The dry electronics of an underwater vehicle live in this tube. Datum: its middle; lengths along the axis, in mm.
- Ends at ±188, where the two closures' shoulders bear.
- Closures: spigots 106.3 across and 22 long, each with two O-rings of 3 mm cord in grooves 101.5 across, 7 and 15 from the shoulder.
- End plates with 111.4 bores, inner faces at ±167.5. They locate the tube, and keep it from sliding.
- Contents up to 105.5 across slide in from one end.
- Outside pressure 10 bar, proof test 15 bar. The closures push with 8.9 kN at 10 bar.
- Between the plates, stay within 58 of the axis: trim weights on the bow plate's inner face come in to 59.
- Fresh and salt water; it should pass heat.
- 20 a year.

Stiffness against buckling and heat flow both favour aluminium; I turn the tube in 6061, 114 outside and 108 inside.

Shallow flats, top and bottom, and eight flutes leave 2.5 of the 3 mm wall. Taken as 2.5 all round and endless, the tube buckles at 2 × 69,000/0.89 × (2.5/110.5)³ = 1.8 MPa, above the proof pressure.

The ends are turned to 111 for the plates, which leaves 2.25 of wall there, backed by the spigots. The shoulders at ±167.3 leave 0.2 at each plate, so the tube is held but not squeezed.

Only the last 24 mm of the bore is a sealing surface, 106.5 across. There the rings are squeezed from 3 to 2.5, or 17%. Uncompressed they stand 107.5 across, so a 15° lead-in opens to 108.1 and no ring is cut on entry. The end face keeps about 390 mm², and 8.9 kN gives 23 MPa.

CAD program (build123d, mm):

```python
"""Hull tube."""

import math
from functools import cache
from build123d import *

PLATE_IN = 167.5
HULL_D = 114
HULL_NECK = 111
HULL_SHOULDER = PLATE_IN - 0.2
HULL_BORE, HULL_END, SEAL_BORE, SEAL_DEPTH = 108, 188, 106.5, 24
SEAL_LEAD_L, BORE_RAMP = 3, 2                                        # 15 degree lead-in for the rings
SEAL_LEAD = SEAL_LEAD_L * math.tan(math.radians(15))
FLUTE_R, FLUTE_ANGLES = 1.5, (16, 31)                                # round lengthwise flutes, to each side of the flat top
LAND_Z, FLUTE_DEPTH = 56.5, 0.5                                      # 2.5 of the 3 mm wall is left under flat and flutes
CUT = Mode.SUBTRACT


def polar(r, degrees):
    return r * math.cos(math.radians(degrees)), r * math.sin(math.radians(degrees))


FLUTES = [polar(HULL_D / 2 - FLUTE_DEPTH + FLUTE_R, 90 - s * angle) for angle in FLUTE_ANGLES for s in (1, -1)]


@cache
def make_hull_tube():
    """Along x, with the flat lands on top and below."""
    half = [(HULL_SHOULDER, HULL_D / 2), (HULL_SHOULDER, HULL_NECK / 2), (HULL_END - 0.3, HULL_NECK / 2), (HULL_END, HULL_NECK / 2 - 0.3), (HULL_END, SEAL_BORE / 2 + SEAL_LEAD),
            (HULL_END - SEAL_LEAD_L, SEAL_BORE / 2), (HULL_END - SEAL_DEPTH, SEAL_BORE / 2), (HULL_END - SEAL_DEPTH - BORE_RAMP, HULL_BORE / 2)]
    with BuildPart() as tube:
        with BuildSketch():
            Polygon(*half, *[(-x, r) for x, r in half[::-1]], align=None)
        revolve(axis=Axis.X)
        with BuildSketch(Plane.YZ):
            with PolarLocations(0, 2):
                with Locations((0, LAND_Z)):
                    Rectangle(40, 5, align=(Align.CENTER, Align.MIN))
                with Locations(*FLUTES):
                    Circle(FLUTE_R)
        extrude(amount=HULL_END, both=True, mode=CUT)
    return tube.part


result = make_hull_tube()
```
